We need the floor that closes eight lower transceiver ports on the board side and helps to anchor the cage. Heights are above the board, y is behind the port mouths, x from mid-width, positive to the left as one looks into the ports, all in mm.

The port floor lies at 0.50. Outer walls end at x ±57.125 and have windows 1.5 wide, from 1.6 to 3.3 high, at y 11.3, 23.3 and 39.3. Walls stand every 14.25 across. Their press-in pins, 1.2 x 0.25, come down at y 11.3 to 43.3, every 8. The seven inner walls also have tabs 1.8 x 0.25 at y 8.5, 23.3 and 39.3, to be folded over the floor. Connector bodies start at y 48.8.

Every column offers three more plated holes, 1.05 finished: from its middle, x -1.3 at y 11.35, x -3.8 and 1.3 at y 37.05. The grounded bezel's lower edge lies at height -0.125, at y 5.7.

Make 60,000 a year.

A floor face at 0.50 with 0.25 sheet leaves 0.25 over the board, just enough for the inner walls' tabs to be folded flat beneath it. I stamp it from nickel silver, which grounds well without plating.

The three extra pins a column fall in the middle of the floor, away from any edge. I lance each from its own window of 2.3 x 3.6 and bend it square. Its needle eye, about 1.2 wide, is a press fit in the 1.05 hole.

Slits of 0.35 x 1.5 pass the inner walls' pins, and slits of 0.45 x 1.9 their tabs. The plate stops at y 48.2, 0.6 short of the connectors.

Side skirts lie outside the outer walls. Each has three tabs, left flat in the die and staked into the windows after fitting. At the front, three fingers a column stand 0.55 proud, so the bezel presses them by 0.175.

The model, in CadQuery:

```python
"""Bottom plate, with its side tabs staked in. It is drawn upside down: z points to the board, whose face lies at z = 25.5, so a height over the board is 25.5 - z."""

from math import tan
import cadquery as cq

T, BEND_R, SLIT, PLAY = 0.25, 0.25, 0.35, 0.05  # sheet, inside radius, slit for a wall's pin, play of a fit
KERF = 0.25  # gap punched round a lanced tab
COLUMNS = 8
PITCH = 14.25
HEIGHT = 25.25
WALL_X = COLUMNS * PITCH / 2
FLANGE_X = WALL_X + T
COLUMN_X = [(i - (COLUMNS - 1) / 2) * PITCH for i in range(COLUMNS)]
PARTITION_X = [x + PITCH / 2 for x in COLUMN_X[:-1]]
TRIO = (-4, 0, 4)  # vents and fingers across a column
VENT_D = 2
FIVE_VENTS, FIVE_Y = [(0, 0)] + [(x, y) for x in TRIO[::2] for y in (-4.5, 4.5)], 23.9
FINGER_W, FINGER_Y, FINGER_WINDOW, FINGER_R = 1.4, 0.8, 6.2, 1.5
FINGER_PATH = [(0, 0), (0.45, 0), (5.05, 0.58), (5.85, 0.33)]
CAGE_PIN = (2.8, 0.7, 1.2, 0.6)
PIN_Y, PIN_SLIT = [11.3 + 8 * i for i in range(5)], 1.5
PIN_WINDOWS, PIN_WINDOW = [(-1.3, 10.8), (-3.8, 36.5), (1.3, 36.5)], (2.3, 3.6)  # the seating tool backs these pins from inside the ports
ROOT = 0.55  # from a window's end to the middle of the tab that is bent square out of it
FOLD_SLIT = 0.45
FLOOR_TABS, FLOOR_TAB_W = (8.5, 23.3, 39.3), 1.8
LOCK_W, LOCK_WINDOW, LOCK_PATH = 1.2, 1.9, [(0, 0), (0.35, 0), (1.55, T)]
FLOOR_END, SKIRT_Y, SKIRT_Z = 48.2, 8, 22
LOBE_Y, LOBE_W, LOBE_Z, LOBE_LOCK_Z = (11.3, 23.3, 39.3), 3.4, 21, 22.2
START = (True, False, True)


def bent(path, width, radius=BEND_R, plane="YZ", origin=(0, 0, 0)):
    """A strip whose middle follows the path, with the inside radius (or one for each corner)."""
    radii = radius if isinstance(radius, list) else [radius] * (len(path) - 2)
    strip = cq.Workplane(plane, origin=origin).moveTo(*path[0])
    # up the left side of the path, and back down the other
    for way, bends in ((path, radii), (path[::-1], radii[::-1])):
        points = [cq.Vector(*p) for p in way]
        legs = [(b - a).normalized() for a, b in zip(points, points[1:])]
        lefts = [cq.Vector(-leg.y, leg.x) * (T / 2) for leg in legs]
        first, last = points[0] + lefts[0], points[-1] + lefts[-1]
        strip = strip.lineTo(first.x, first.y)
        for i, r in enumerate(bends):
            setback = (r + T / 2) * tan(legs[i].getAngle(legs[i + 1]) / 2)
            a = points[i + 1] - legs[i] * setback + lefts[i]
            b = points[i + 1] + legs[i + 1] * setback + lefts[i + 1]
            strip = strip.lineTo(a.x, a.y).tangentArcPoint((b.x, b.y), relative=False)
        strip = strip.lineTo(last.x, last.y)
    return strip.close().extrude(width / 2, both=True)


def on(origin, along, out):
    """A tab's place on a sheet: the tab's own y points along, and its z out."""
    return cq.Plane(origin, cq.Vector(*along).cross(cq.Vector(*out)), out).location


def lance(body, tab, window, places):
    """Opens a window at each place of the body, and roots the tab at its end."""
    opening = cq.Workplane().box(*window, T, centered=START)
    openings = cq.Compound.makeCompound([opening.val().moved(place) for place in places])
    tabs = cq.Compound.makeCompound([tab.val().moved(place) for place in places])
    return body.cut(cq.Workplane(obj=openings)).union(cq.Workplane(obj=tabs))


def fingers(body, places):
    tab = bent(FINGER_PATH, FINGER_W, [BEND_R, FINGER_R])
    return lance(body, tab, (FINGER_W + 2 * KERF, FINGER_WINDOW), places)


LOBE_LOCKS = [on((side * FLANGE_X, y, LOBE_LOCK_Z), (0, 0, 1), (-side, 0, 0)) for side in (-1, 1) for y in LOBE_Y]


def locks(body, places):
    """Tabs of a skirt that butt against windows of the outer walls."""
    return lance(body, bent(LOCK_PATH, LOCK_W), (LOCK_W + 2 * KERF, LOCK_WINDOW), places)


def pin_sketch(workplane, length, neck, width, eye, stem=0):
    """A needle-eye pin that stands on y = 0, with a stem below. The eye runs on past all that is wider than the hole."""
    foot, belly, tip = 0.2 * length, 0.52 * length, 0.2 * neck
    return (
        workplane.moveTo(-neck / 2, -stem)
        .lineTo(neck / 2, -stem)
        .lineTo(neck / 2, foot)
        .threePointArc((width / 2, belly), (tip, length))
        .lineTo(-tip, length)
        .threePointArc((-width / 2, belly), (-neck / 2, foot))
        .close()
        .moveTo(0, belly)
        .ellipse(eye / 2, belly - foot)
    )


z, up = HEIGHT - T / 2, (0, 0, 1)
skirt_l, bend_x = FLOOR_END - SKIRT_Y, FLANGE_X - T / 2 - BEND_R

pin = bent([(0, 0), (ROOT, 0), (ROOT, T + BEND_R)], CAGE_PIN[1]).union(
    pin_sketch(cq.Workplane("XZ", origin=(0, ROOT, T / 2)), *CAGE_PIN, stem=T / 2 - T - BEND_R)
    .extrude(T / 2, both=True)
)

plate = bent(
    [(-FLANGE_X, SKIRT_Z), (-FLANGE_X, z), (FLANGE_X, z), (FLANGE_X, SKIRT_Z)],
    skirt_l,
    plane="XZ",
    origin=(0, SKIRT_Y + skirt_l / 2, 0),
)
floor = cq.Workplane("XY", origin=(0, 0, z))
plate = plate.union(floor.box(2 * WALL_X + T, SKIRT_Y - 2 * KERF, T, centered=START, combine=False))
plate = plate.union(floor.box(2 * (bend_x - KERF), SKIRT_Y, T, centered=START, combine=False))

holes = (
    cq.Workplane("XY", origin=(0, 0, z))
    .pushPoints([(x + dx, FIVE_Y + dy) for x in COLUMN_X for dx, dy in FIVE_VENTS])
    .circle(VENT_D / 2)
    .pushPoints([(x, y) for x in PARTITION_X for y in PIN_Y])
    .rect(SLIT, PIN_SLIT)
    .pushPoints([(x, y) for x in PARTITION_X for y in FLOOR_TABS])
    .rect(FOLD_SLIT, FLOOR_TAB_W + 2 * PLAY)
    .pushPoints([(side * FLANGE_X, y) for side in (-1, 1) for y in PIN_Y])  # the side pins pass through the bend
    .rect(2 * (T + BEND_R), PIN_SLIT)
    .extrude(T + BEND_R, both=True)
)
plate = plate.cut(holes)

lobes = (
    cq.Workplane("XY", origin=(0, 0, SKIRT_Z))
    .pushPoints([(side * FLANGE_X, y) for side in (-1, 1) for y in LOBE_Y])
    .box(T, LOBE_W, 2 * (SKIRT_Z - LOBE_Z))
    .edges("|X")
    .fillet(2 * T)
)
plate = plate.union(lobes)

plate = locks(plate, LOBE_LOCKS)
plate = fingers(plate, [on((x + dx, FINGER_Y, z), (0, 1, 0), up) for x in COLUMN_X for dx in TRIO])
plate = lance(plate, pin, PIN_WINDOW, [on((x + dx, y, z), (0, 1, 0), up) for x in COLUMN_X for dx, y in PIN_WINDOWS])

result = plate
```
